A 1U mains unit (3.8 kg, indoors, 4,000 a year) needs a body that carries and earths everything. From front middle, underside (x,y,z mm): M4 ears grip sides 432 apart at y 201/221, z 11.85/31.85; the lid rests at z 42.49, with M3 screws at (−204,6), (−25.5,6), (204,6), (±210,118). A rear panel ends at y 236, with M3 screws at y 230: floor x 0/±150, sides z 21.85. Floor: M3 posts x −161/−69/23/115, y 42/150; bracket screws (133.7,35/112); M4 earth studs (130/155/181.5/196,148), (196,60); clip studs x −160/−75/20/105, y 177.5. Front (x,z): M3 posts (−76,28), (21.5,28), (100,24.5), (138.5,11); 3 mm lamps (−67,11/21), (−33,16), (8.5/34.5,11.5), (117.5,37); 11.3 mm buttons (21.5,11.5), (138.5,25); reset pin (100,9.5); display 20.2×16 (117.5,24.5); jacks 13.5×16.2 (158,30.4), 16.4×13.6 (157.1,11).

One folded sheet gives floor, front and sides without joints in the earth path. I use 1.21 mm galvanised steel: earth points are masked from the powder coat, and the zinc protects them there. At 4,000 a year it is punched on a turret and folded on a brake, with no large press tool.

Lips 12 mm wide along the front and sides carry the lid. Their M3 collars add 1.1 mm to the sheet, so the thread is 2.3 mm long, about that of a nut. The side lips start 75 mm back, because the punch that folds the front wall must reach nearly the full width between the sides. They stop at y 223, ahead of the rear panel. Bends end 2.8 mm from the corners, where the walls close to a 0.2 mm seam.

The jack windows are 1 mm larger than the jacks each way. Screws from below and from the sides sit in countersinks. Each side has thirteen holes for M4 clinch nuts: the ear's four, four near the front and five at mid height.

The model, in CadQuery:

```python
"""Pan. Floor, front and side walls, with a lip on each wall for the cover."""

import cadquery as cq

W, D, H = 432, 236, 43.7
T, R = 1.21, 1
BEND = R + T
MID, WALL_H = H / 2, H - T
LIP, GAP = 12, 0.2  # flanges under the cover; open seam at the corners
RELIEF = 2.8  # each bend ends so far from a corner
SIDE_LIP = (75, D - LIP - 1)  # before it the brake's punch passes, behind it lies the rear panel
LIP_NOTCH = 2  # beyond a notch at each end of its lip, the side wall ends square
SCREW_IN = 6
CORNER_X, MIDDLE_X = 204, 25.5
FRONT_SCREWS = [(x, SCREW_IN) for x in (-CORNER_X, -MIDDLE_X, CORNER_X)]
SIDE_SCREWS = [(s * (W / 2 - SCREW_IN), D / 2) for s in (-1, 1)]
COLLAR_H = 1.1  # collars tapped M3, with the sheet as long as a nut
SINK = {3: (5.5, 3.7), 4: (9, 5.3)}  # countersink and hole: M3 undercut head, M4 ISO 10642
EAR_ROWS = (MID - 10, MID + 10)
FRONT_EAR_HOLES = [(y, z) for y in (15, 35) for z in EAR_ROWS]
REAR_EAR_HOLES = [(D - y, z) for y, z in FRONT_EAR_HOLES]
ROW_Y, ROW_PITCH = 67.5, 35.5
SIDE_HOLES = FRONT_EAR_HOLES + REAR_EAR_HOLES + [(ROW_Y + i * ROW_PITCH, MID) for i in range(5)]
LAMP_HOLE = 4
KEY_HOLE, PREFERENCE, DATA_KEY = 12, (21.5, 11.5), (138.5, 25)
KEYS = [PREFERENCE, DATA_KEY]
RESET_HOLE, RESET = 3, (100, 9.5)
DIGITS, WINDOW = (117.5, 24.5), (21.5, 17)
INPUT_X, PREFERENCE_LAMP = -67, 13
LAMPS = [(INPUT_X, 21), (INPUT_X, 11), (-33, 16), *[(PREFERENCE[0] + s * PREFERENCE_LAMP, PREFERENCE[1]) for s in (-1, 1)]]
LOAD_LAMP = (DIGITS[0], 37)
CARD_X = 151.3
RJ45_Z = 30.4
RJ45_W = 16.2
RJ45_H = 13.5
RJ12_Z = 11
RJ12_W = 13.6
RJ12_H = 14
RJ12_CHIN = 2.4
PLAY_X = 1
PLAY_Z = 1
FRONT_HOLES = [(*at, LAMP_HOLE) for at in LAMPS + [LOAD_LAMP]] + [(*at, KEY_HOLE) for at in KEYS] + [(*RESET, RESET_HOLE)]
FRONT_WINDOWS = [(*DIGITS, *WINDOW), (CARD_X + RJ45_H / 2, RJ45_Z, RJ45_H + PLAY_X, RJ45_W + PLAY_Z),
                 (CARD_X + (RJ12_H - RJ12_CHIN) / 2, RJ12_Z, RJ12_H + RJ12_CHIN + PLAY_X, RJ12_W + PLAY_Z)]
END_SCREW_Y = 230
FLOOR_SCREWS = [(x, D - SCREW_IN) for x in (-150, 0, 150)]
CLIP_REACH = 11.5
LANE_Y, CLIP_X = 166, {"A": [105], "B": [-75, 20], "O": [-160]}  # the pairs run along the floor in P-clips
CLIP_STUDS = [(x, LANE_Y + CLIP_REACH) for xs in CLIP_X.values() for x in xs]
CLINCH_D = 5.4
PCB_T = 1.6
POST_D = 4.2
CARD_POST_L = 6
POWER_AT = (-23, 96)
POWER_POSTS = [(x, y) for x in (-138, -46, 46, 138) for y in (-54, 54)]
FLOOR_POSTS = [(POWER_AT[0] + x, POWER_AT[1] + y) for x, y in POWER_POSTS]
FRONT_POSTS = [(-76, 28), (PREFERENCE[0], 28), (RESET[0], DIGITS[1]), (DATA_KEY[0], 11)]
BRACKET_X = CARD_X - PCB_T - CARD_POST_L
BRACKET_SCREWS = [(BRACKET_X - 10, y) for y in (35, 112)]
EARTH_STUDS = [(x, 148) for x in (181.5, 155, 130, 196)] + [(196, 60)]  # inlet A, inlet B, outlets, rear panel, cover
STUD_D = 4


def facing(at, way):
    """A workplane whose z axis points the given way."""
    return cq.Workplane(cq.Plane(at, normal=way))


def span(xs, ys, zs):
    """A box between two x, two y and two z values."""
    size = [abs(b - a) for a, b in (xs, ys, zs)]
    return cq.Workplane("XY").box(*size, centered=False).translate((min(xs), min(ys), min(zs)))


def front_cutouts():
    cutouts = cq.Workplane("XZ")
    for x, z, d in FRONT_HOLES:
        cutouts = cutouts.moveTo(x, z).circle(d / 2)
    for x, z, w, h in FRONT_WINDOWS:
        cutouts = cutouts.moveTo(x, z).rect(w, h)
    return cutouts.pushPoints(FRONT_POSTS).circle(POST_D / 2).extrude(-T)


UNDER_SCREWS = [facing((x, y, 0), (0, 0, -1)) for x, y in FLOOR_SCREWS + BRACKET_SCREWS]
END_SCREWS = [facing((s * W / 2, END_SCREW_Y, MID), (s, 0, 0)) for s in (-1, 1)]

# floor and sides, bent along y
pan = (
    span((-W / 2, W / 2), (RELIEF, D), (0, WALL_H)).edges("|Y").fillet(BEND)
    .cut(span((T - W / 2, W / 2 - T), (RELIEF, D), (T, WALL_H - T)).edges("|Y").fillet(R))
)

# front, bent along x
front_x = (RELIEF - W / 2, W / 2 - RELIEF)
front = (
    span(front_x, (0, D), (0, WALL_H)).edges("|X").fillet(BEND)
    .cut(span(front_x, (T, D - T), (T, WALL_H - T)).edges("|X").fillet(R))
    .intersect(span(front_x, (0, RELIEF), (0, WALL_H)))
)
pan = pan.union(front)

# the walls run on to close the corners
wall_z = (RELIEF, WALL_H - RELIEF)
pan = pan.union(span((-W / 2, W / 2), (0, T), wall_z))
for s in (-1, 1):
    pan = pan.union(span((s * (W / 2 - T), s * W / 2), (T + GAP, RELIEF), wall_z))

# open the top, all but the lips
top_z = (WALL_H - RELIEF, WALL_H)
opening = span((-W / 2, W / 2), (0, D), top_z).cut(span(front_x, (0, LIP), top_z))
for s in (-1, 1):
    opening = opening.cut(span((s * (W / 2 - LIP), s * W / 2), SIDE_LIP, top_z))
pan = pan.cut(opening)

# square ends of the side walls
for s in (-1, 1):
    for ys in ((T + GAP, SIDE_LIP[0] - LIP_NOTCH), (SIDE_LIP[1] + LIP_NOTCH, D)):
        pan = pan.union(span((s * (W / 2 - T), s * W / 2), ys, (WALL_H - RELIEF, WALL_H - GAP)))

# holes in the front, floor and sides
pan = pan.cut(front_cutouts())
pan = pan.cut(cq.Workplane("XY").pushPoints(FLOOR_POSTS).circle(POST_D / 2).extrude(T))
pan = pan.cut(cq.Workplane("XY").pushPoints(EARTH_STUDS + CLIP_STUDS).circle(STUD_D / 2).extrude(T))
pan = pan.cut(cq.Workplane("YZ").pushPoints(SIDE_HOLES).circle(CLINCH_D / 2).extrude(W, both=True))

# tapped collars on the inside of the lips
lip_screws = cq.Workplane("XY", origin=(0, 0, WALL_H)).pushPoints(FRONT_SCREWS + SIDE_SCREWS)
pan = pan.union(lip_screws.circle((3 + T) / 2).extrude(-(T + COLLAR_H)))
pan = pan.cut(lip_screws.circle(3 / 2).extrude(-(T + COLLAR_H), combine=False))

# countersunk screws
sink_d, hole_d = SINK[3]
for place in UNDER_SCREWS + END_SCREWS:
    pan = pan.copyWorkplane(place).pushPoints([(0, 0)]).cskHole(hole_d, sink_d, 90, depth=T)

result = pan
```
